- Holds controller, two batteries and main switch of a wearable on the lower back.
- Datum: the middle of the back panel. It is flat to 57 each side, then slants 18° forward.
- Stand-off: at most 45 from the panel with a lid and its vents, which take 6.2.
- Batteries: 77 × 23 × 85 high, 240 g, changed from above by hand; contacts below, 12 off centre. A groove 2.8 wide and 1.8 deep, 32 off centre, marks the body side.
- Contact blocks: 34 × 9 × 10.7 high, each held from below by two M2.5 screws 26 apart; their leads end in XT30 plugs, 10.2 × 5.2.
- Board: 92 × 84, M3 at 84 × 76; 19 of plugs above it.
- Four M12 cable glands below, fitted on finished cables.
- Rocker switch: 19.2 × 12.9 cut-out, 21 × 15 bezel, 15 deep, at the right hand; the OFF end must take a slap.
- Two 15 mm straps, 1.5 thick, pass between it and the panel and tie it to the belt, and stay shut while batteries are changed.
- Light rain, sweat.
- 20 a year.

Batteries behind the board would break the depth limit, so they sit beside it, in wings that slant 18° with the back. The central bay is 36 mm deep and the wings 27.8 mm. Between bay and pocket each wing has an 18 mm neck for its strap, clear of the battery.

A battery drops in until a latch snaps over it. The latch is a tongue of the outer wall, 16 wide, 28 long and 2 mm thick. Bent by 1.6 mm it strains 0.6 %, which PA12 stands daily. A rib in the pocket enters the battery's groove, and stops one that is turned round at the mouth.

Water that gets in falls into a well under the battery and leaves by 3 mm drains; the lead's way out lies 3 mm above the well's floor. The glands' slots are open toward the lid, so finished cables lift out. A hood covers only the switch's ON end.

Latches, slanted pockets and wells in one piece suit sintering, and 20 a year don't call for a mould.

CAD program (CadQuery, mm):

```python
"""Pack case. A bay for the main board between two wings that follow the back. Each has a neck for its strap and a battery pocket; the right one ends in the switch.
The origin is at the middle of its underside, on the face toward the body, which the straps hold 1.5 off the back panel; y points away from the body, z up."""

import math
import cadquery as cq

LEFT, RIGHT = 1, -1  # the wearer's sides, as the sign of x
SIDES = (LEFT, RIGHT)
M3_INSERT_HOLE = 4
WING = 18
BACK_X = 56
BELT_T = 3
LUMBAR_T = 2
TAPE_T = 1
PACK_H = 98
PACK_D = 36
PACK_WALL = 2
PACK_FLOOR = 4
PACK_R = 3
NECK_L, WING_L, SWITCH_BAY, SWITCH_BAY_H = 18, 100, 24, 34  # along a wing: its neck, the end of its pocket, and the box that the right one has beyond
SWITCH_BEZEL = (21, 15)
SWITCH_HOOD = 6
BATTERY_W, BATTERY_T, BATTERY_H, BATTERY_ALONG, BATTERY_PLAY = 77, 23, 85, 59, 0.4  # four-cell smart pack
KEY_X, KEY_W, KEY_H = 32, 2, 1.8  # the rib that enters its polarising groove
LATCH_W, LATCH_L, LATCH_SLIT, LATCH_BARB, LATCH_TOP = 16, 28, 1, 1.2, 6
WING_D = BATTERY_T + 2 * (BATTERY_PLAY + PACK_WALL)
CONTACT_X = 12
CONTACT_SCREW_X = 13
LEAD_WAY, LEAD_WAY_Z, DRAIN_D, DRAIN_X = (13, 7), 8.5, 3, 33  # the way passes an XT30 plug of 10.2 x 5.2
PACK_STRAP_T = 1.5
PACK_WINDOW = (56, 66)
THUMB_WINDOW = (56, 40)
THUMB_Z = 40
LID_SCREWS, POST_D = [(x, z) for x in (-51, 51) for z in (5, PACK_H - 5)], 8
MAIN_Y = 7
MAIN_Z = 52
MAIN_SCREWS = (84, 76)
GLAND_X, GLAND_Y, GLAND_SLOT, LEAD_GLAND_X, SWITCH_CUT = 35, 26, 12.5, 11.5, (19.2, 12.9)

PACK_LAYER = BELT_T + TAPE_T + LUMBAR_T + PACK_STRAP_T
PACK_X = BACK_X + PACK_LAYER * math.tan(math.radians(WING / 2))


def on_wing(side, along=BATTERY_ALONG, out=WING_D / 2, z=0):
    """In the pack, on the middle of a battery pocket."""
    return cq.Location((side * PACK_X, 0, 0), (0, 0, 1), -side * WING) * cq.Location((side * along, out, z))


SWITCH = on_wing(RIGHT, WING_L + SWITCH_BAY, z=SWITCH_BAY_H / 2) * cq.Location((0, 0, 0), (0, 1, 0), -90)  # in the pack: it faces the right hand at the hip's side, with x up
GLANDS = [side * x for x in (GLAND_X, LEAD_GLAND_X) for side in SIDES]
BATTERY_Z = PACK_H - BATTERY_H


def half(side):
    root = 1 - WING_D * math.tan(math.radians(WING))
    spots = [on_wing(side, along, out).toTuple()[0] for along, out in ((0, 0), (WING_L, 0), (WING_L, WING_D), (root, WING_D))]
    return [(p[0], p[1]) for p in spots] + [(side * (PACK_X + 1), PACK_D)]


def rounded(width, height, radius):
    return cq.Sketch().rect(width, height).vertices().fillet(radius)


inner, depth, hood = PACK_X - PACK_WALL, WING_D - 2 * PACK_WALL, SWITCH_BEZEL[0] / 2 + 1
wall, barb, catch = depth / 2, BATTERY_T / 2 - LATCH_BARB, PACK_H + 0.2

case = (
    cq.Workplane("XY")
    .polyline(half(LEFT) + half(RIGHT)[::-1])
    .close()
    .extrude(PACK_H)
    .edges("|Z")
    .filter(lambda e: abs(e.Center().x) > PACK_X + WING_L / 2)
    .fillet(PACK_R)
    .edges()
    .filter(lambda e: e.Length() > WING_L / 2 + 30 and abs(e.Center().x) > PACK_X + 10 and abs(e.Center().z - PACK_H / 2) > 10)
    .fillet(1)
)

# box of the switch
switch_box = (
    cq.Workplane("XY")
    .placeSketch(rounded(SWITCH_BAY_H, WING_D - PACK_WALL, PACK_R))
    .extrude(-SWITCH_BAY - PACK_R)
)
# a hood shields the rocker's ON end from rain and knocks; the OFF end lies open to a slap
hood_w = SWITCH_BEZEL[1] + 2 + 2 * PACK_WALL
switch_hood = (
    cq.Workplane("XZ", origin=(0, hood_w / 2, 0))
    .polyline([(0, 0), (hood + PACK_WALL, 0), (hood + PACK_WALL, SWITCH_HOOD), (SWITCH_HOOD, SWITCH_HOOD)])
    .close()
    .extrude(hood_w)
    .cut(cq.Workplane("XY").box(2 * hood, SWITCH_BEZEL[1] + 2, SWITCH_HOOD, centered=(True, True, False)))
)
case = case.union(cq.Workplane(obj=switch_box.union(switch_hood).val().moved(SWITCH)))

# the bay
case = case.cut(
    cq.Workplane("XY", origin=(0, PACK_WALL, PACK_FLOOR))
    .box(2 * inner, PACK_D - PACK_WALL, PACK_H - PACK_WALL - PACK_FLOOR, centered=(True, False, False))
)

# a battery that is turned round stops on the rib, at the mouth
pocket = (
    cq.Workplane("XY", origin=(0, 0, BATTERY_Z))
    .placeSketch(
        rounded(BATTERY_W + 2 * BATTERY_PLAY, depth, 2)
        .reset()
        .push([(KEY_X, -wall)])
        .rect(KEY_W, 2 * KEY_H, mode="s")
    )
    .extrude(BATTERY_H)
)
# well for the contact block, under the ledge that carries the battery
pocket = pocket.union(
    cq.Workplane("XY", origin=(0, 0, PACK_WALL))
    .placeSketch(rounded(BATTERY_W - 4, BATTERY_T - 3, 2))
    .extrude(BATTERY_Z - PACK_WALL)
)
pocket = pocket.union(
    cq.Workplane("XZ", origin=(0, 0, BATTERY_Z + BATTERY_H / 2))
    .placeSketch(rounded(*PACK_WINDOW, 8))
    .extrude(WING_D)
)
# a thumb pushes the battery up through the outer window
pocket = pocket.union(
    cq.Workplane("XZ", origin=(0, 0, THUMB_Z))
    .placeSketch(rounded(*THUMB_WINDOW, 8))
    .extrude(-WING_D)
)
# the latch is a tongue of the outer wall
pocket = pocket.union(
    cq.Workplane("XY", origin=(0, wall, PACK_H))
    .pushPoints([(k * (LATCH_W + LATCH_SLIT) / 2, 0) for k in SIDES])
    .rect(LATCH_SLIT, 4 * PACK_WALL)
    .extrude(-LATCH_L)
)
# its barb, with a lead-in of 30 degrees and a lip for the finger
latch = (
    cq.Workplane("YZ", origin=(-LATCH_W / 2, 0, 0))
    .polyline([
        (wall, PACK_H - 2),
        (wall + PACK_WALL, PACK_H - 2),
        (wall + PACK_WALL, PACK_H + LATCH_TOP / 2),
        (wall + 2 * PACK_WALL, PACK_H + LATCH_TOP),
        (barb + (LATCH_TOP - 1) * math.tan(math.radians(30)), PACK_H + LATCH_TOP),
        (barb, PACK_H + 1),
        (barb, catch),
        (wall, catch),
    ])
    .close()
    .extrude(LATCH_W)
)
# contact screws and drains
floor_holes = (
    cq.Workplane("XY", origin=(0, 0, -PACK_WALL))
    .pushPoints([(CONTACT_X + k * CONTACT_SCREW_X, 0) for k in SIDES])
    .circle(2.9 / 2)
    .extrude(2 * PACK_WALL)
    .union(
        cq.Workplane("XY", origin=(0, 0, -PACK_WALL))
        .pushPoints([(k * DRAIN_X, 0) for k in SIDES])
        .circle(DRAIN_D / 2)
        .extrude(2 * PACK_WALL)
    )
)

for side in SIDES:
    # the neck is open to the bay
    case = case.cut(
        cq.Workplane(cq.Plane(on_wing(side, (NECK_L - 10) / 2, z=PACK_FLOOR)))
        .rect(NECK_L + 10, depth)
        .extrude(PACK_H - PACK_WALL - PACK_FLOOR)
    )
    # both pockets take the battery the same way round
    case = case.cut(cq.Workplane(obj=pocket.val().moved(on_wing(side))))
    case = case.union(cq.Workplane(obj=latch.val().moved(on_wing(side))))
    # ways for the leads and their plugs, over a sill that keeps water in the well
    for along in (NECK_L + PACK_WALL, WING_L - PACK_WALL)[:1 + (side == RIGHT)]:
        case = case.cut(cq.Workplane(cq.Plane(on_wing(side, along, z=LEAD_WAY_Z))).box(4 * PACK_WALL, *LEAD_WAY))
    case = case.cut(cq.Workplane(obj=floor_holes.val().moved(on_wing(side))))

# inside of the switch's box, its cutout and its drain
case = case.cut(
    cq.Workplane(cq.Plane(SWITCH * cq.Location((0, 0, -PACK_WALL))))
    .placeSketch(rounded(SWITCH_BAY_H - 2 * PACK_WALL, depth - PACK_WALL, 1))
    .extrude(PACK_WALL - SWITCH_BAY)
)
case = case.cut(cq.Workplane(cq.Plane(SWITCH)).box(*SWITCH_CUT, 2 * PACK_WALL))
case = case.cut(
    cq.Workplane(cq.Plane(on_wing(RIGHT, WING_L + SWITCH_BAY / 2, z=-PACK_WALL)))
    .circle(DRAIN_D / 2)
    .extrude(2 * PACK_WALL)
)

# open toward the lid, so that a cable lifts out with its M12 gland and its plugs
case = case.cut(
    cq.Workplane("XY")
    .pushPoints([(x, PACK_D) for x in GLANDS])
    .slot2D(2 * (PACK_D - GLAND_Y) + GLAND_SLOT, GLAND_SLOT, 90)
    .extrude(PACK_FLOOR)
)

# posts for the lid
lid_plane = cq.Workplane("XZ", origin=(0, PACK_D, 0))
case = case.union(lid_plane.pushPoints(LID_SCREWS).circle(POST_D / 2).extrude(9))
case = case.cut(lid_plane.pushPoints(LID_SCREWS).circle(M3_INSERT_HOLE / 2).extrude(6))

# posts for the main board
main_plane = cq.Workplane("XZ", origin=(0, MAIN_Y, MAIN_Z))
case = case.union(main_plane.rarray(*MAIN_SCREWS, 2, 2).circle(POST_D / 2).extrude(MAIN_Y - PACK_WALL))
case = case.cut(main_plane.rarray(*MAIN_SCREWS, 2, 2).circle(M3_INSERT_HOLE / 2).extrude(5.5))

result = case
```
